Drives, power supplies, valves, a wire duct and switchgear for a welding machine, 7.5 kg in all, are wired on a bench and then slid into the cabinet from the rear as one unit. Datum is the cabinet floor and the upright plane on which the units sit, facing the rear. The opening is 1025 mm wide and its upper edge is 371 mm above the floor; cables pass at both sides. A laser source begins 61 mm in front of the plane. The floor has four M5 threads, 28 mm in front of the plane, at 130 and 400 mm each side of centre. The units use M4 screws and stand out up to 158 mm, a circuit board uses M3, and the panel needs an M5 earth point. 200 a year.

I make it from 3 mm galvanised sheet, because bare zinc gives earth contact without masking paint. It is 900 mm wide and 360 high. That passes under the opening's edge with 11 mm to spare and leaves about 62 mm on each side for cables.

The bottom and both sides are folded forward 40 mm, which stiffens the sheet and stays 21 mm clear of the laser source. The bottom flange carries the four floor screws.

With the units' weight some 45 mm behind the sheet, the tipping moment is 7.5 x 9.81 x 0.045 = 3.3 N m, under 3 MPa in the bend.

All M4 points and the M5 earth point take pressed-in nuts, so every unit can be changed from the rear. The board's M3 threads are tapped straight into the sheet.

The model, in build123d:

```python
"""Back plate. The units sit on the plane z = 0; z points forward and y up, and the cabinet floor lies at y = 155.
Heights in the constants also count from 155 below the floor."""

from functools import cache
from math import radians, tan
from build123d import *

CLEARANCE = {3: 3.4, 4: 4.5, 5: 5.5, 6: 6.6, 8: 9}
CLINCH = {3: (4.2, 6.3, 1.5), 4: (5.4, 7.9, 2), 5: (6.4, 8.7, 2)}  # self-clinching nuts: hole, across, high
UP = (0, 0, 1)
LEFT = (-1, 0, 0)
RIGHT = (1, 0, 0)
FORE = (0, -1, 0)
AFT = (0, 1, 0)
CUT = Mode.SUBTRACT
SKIN, HEAVY = 1.5, 3  # the two sheet gauges; each is bent at a radius of one thickness
FLOOR_Z = 152
DECK_Z = FLOOR_Z + HEAVY
PLATE_Y, PLATE_W, PLATE_TOP, PLATE_FLANGE = 110, 900, 515, 40
UPPER_ROW, DUCT_Z, LOWER_ROW = 425, 318, 235
DRIVE_X, DRIVE, DRIVER_X, DRIVER = (-380, -310, -240), (45, 140, 150), -160, (34, 100, 76)
SUPPLY_48_X, SUPPLY_48, SUPPLY_24_X, SUPPLY_24, FILTER_X, FILTER = -30, (159, 97, 30), 220, (215, 115, 30), 385, (50, 100, 45)
WOBBLE_DRIVER_X, WOBBLE_DRIVER = 81, (28, 100, 76)
DUCT, DIN_X, DIN_L, AIR_VALVE_X, VALVE_X, VALVE = (860, 30, 50), -215, 420, 325, 385, (30, 56, 40)
BOARD_X = 170
BOARD_PITCH = (190, 90)
LOW = (Align.CENTER, Align.CENTER, Align.MIN)


def both(size, about=0):
    return (about - size, about + size)


def frame(origin, x, z):
    return Plane(origin, x_dir=x, z_dir=z).location


def on(way, xs, ys, zs):
    """Places on a face that looks along way; each coordinate is one number or several."""
    many = lambda v: v if hasattr(v, "__iter__") else (v,)
    across = AFT if way in (LEFT, RIGHT) else RIGHT
    return [frame((x, y, z), across, way) for x in many(xs) for y in many(ys) for z in many(zs)]


def within(owner, places):
    """Places of the product as the piece that stands at owner has them."""
    return [owner.inverse() * p for p in places]


def carried(owners, places):
    return [o * p for o in (owners if isinstance(owners, list) else [owners]) for p in places]


def lifted(places, by):
    return [p * Pos(0, 0, by) for p in places]


def rod(d, z, places=(Location(),), mode=Mode.ADD):
    with Locations(*lifted(places, min(z))):
        Cylinder(d / 2, abs(z[1] - z[0]), align=LOW, mode=mode)


def outline(points, plane=Plane.XY):
    """A face inside corners (x, y) or (x, y, radius)."""
    face = Face(Wire.make_polygon([p[:2] for p in points]))
    for x, y, r in (p for p in points if len(p) == 3):
        face = face.fillet_2d(r, [face.vertices().sort_by_distance((x, y, 0))[0]])
    return plane * (face if face.normal_at().Z > 0 else -face)


def mirrored(half):
    """The corners of a section that is symmetric about x = 0, from those of its right half."""
    return [*half, *[(-p[0], *p[1:]) for p in reversed(half)]]


def drilled(places, d, depth):
    rod(d, (-depth, 0), places, CUT)


def setback(angle, t=SKIN):
    """From the sharp outer corner to where the bend begins."""
    return 2 * t * tan(radians(abs(angle)) / 2)


def flange(flat, a, b, angle, shape, t=SKIN):
    """Folds a flange from the edge a-b of the sheet on plane flat; it grows to the left of a-b and turns up by angle.
    shape is its straight length, or its corners between the edge's end and start. Gives the flange's own plane."""
    start, end = flat.from_local_coords(a), flat.from_local_coords(b)
    width = (end - start).length
    root = Plane(start, x_dir=end - start, z_dir=flat.z_dir).location
    pivot = Pos(0, 0, 2 * t if angle > 0 else -t)
    section = outline([(0, 0), (width, 0), (width, t), (0, t)], Plane.XZ)
    add(root * Solid.revolve(section, abs(angle), Axis(pivot.position, RIGHT if angle > 0 else LEFT)))
    leaf = Plane(root * pivot * Rot(angle, 0, 0) * pivot.inverse())
    corners = shape if isinstance(shape, list) else [(width, shape), (0, shape)]
    extrude(outline([(0, 0), (width, 0), *corners], leaf), t)
    return leaf


PLATE_FEET = on(UP, (*both(400), *both(130)), PLATE_Y - PLATE_FLANGE + 12, DECK_Z)
BACK_PLATE = frame((0, PLATE_Y, 0), RIGHT, FORE)


def on_plate(x, z):
    """A unit on the back plate: its x points left, its y up and its z to the rear."""
    return frame((x, PLATE_Y, z), LEFT, AFT)


def ear_holes(size):
    return on(UP, 0, both(size[1] / 2 + 7), 0)


UNITS = {"Servo drive": (DRIVE, [on_plate(x, UPPER_ROW) for x in DRIVE_X]), "Stepper driver": (DRIVER, [on_plate(DRIVER_X, UPPER_ROW)]),
         "Stepper supply": (SUPPLY_48, [on_plate(SUPPLY_48_X, UPPER_ROW)]), "Control supply": (SUPPLY_24, [on_plate(SUPPLY_24_X, UPPER_ROW)]),
         "Mains filter": (FILTER, [on_plate(FILTER_X, UPPER_ROW)]), "Wobble driver": (WOBBLE_DRIVER, [on_plate(WOBBLE_DRIVER_X, UPPER_ROW)]),
         "Gas valve": (VALVE, [on_plate(VALVE_X, LOWER_ROW)]), "Air valve": (VALVE, [on_plate(AIR_VALVE_X, LOWER_ROW)])}
UNIT_HOLES = [p for size, places in UNITS.values() for p in carried(places, ear_holes(size))]
DUCT_AT, DIN_AT, BOARD_AT = on_plate(0, DUCT_Z), on_plate(DIN_X, LOWER_ROW), on_plate(BOARD_X, LOWER_ROW)
DUCT_HOLES, DIN_HOLES = on(UP, (*both(DUCT[0] / 2 - 20), 0), 0, 0), on(UP, both(DIN_L / 2 - 8), 0, 0)
PLATE_HOLES, PLATE_EARTH = UNIT_HOLES + carried(DUCT_AT, DUCT_HOLES) + carried(DIN_AT, DIN_HOLES), [on_plate(30, LOWER_ROW)]
BOARD_HOLES = on(UP, (*both(BOARD_PITCH[0] / 2), 0), both(BOARD_PITCH[1] / 2), 0)


@cache
def make_back_plate():
    half, low = PLATE_W / 2 - setback(90, HEAVY), DECK_Z + setback(90, HEAVY)
    reach = PLATE_FLANGE - setback(90, HEAVY)
    with BuildPart() as plate:
        extrude(outline(mirrored([(half, low), (half, PLATE_TOP)])), HEAVY)
        flange(Plane.XY, (half - 3, low), (3 - half, low), 90, reach, HEAVY)
        flange(Plane.XY, (-half, low + 3), (-half, PLATE_TOP), 90, reach, HEAVY)
        flange(Plane.XY, (half, PLATE_TOP), (half, low + 3), 90, reach, HEAVY)
        drilled(within(BACK_PLATE, lifted(PLATE_FEET, HEAVY)), CLEARANCE[5], HEAVY)
        drilled(within(BACK_PLATE, PLATE_HOLES), CLINCH[4][0], HEAVY)
        drilled(within(BACK_PLATE, PLATE_EARTH), CLINCH[5][0], HEAVY)
        drilled(within(BACK_PLATE, carried(BOARD_AT, BOARD_HOLES)), 3, HEAVY)
    return plate.part


result = make_back_plate()
```
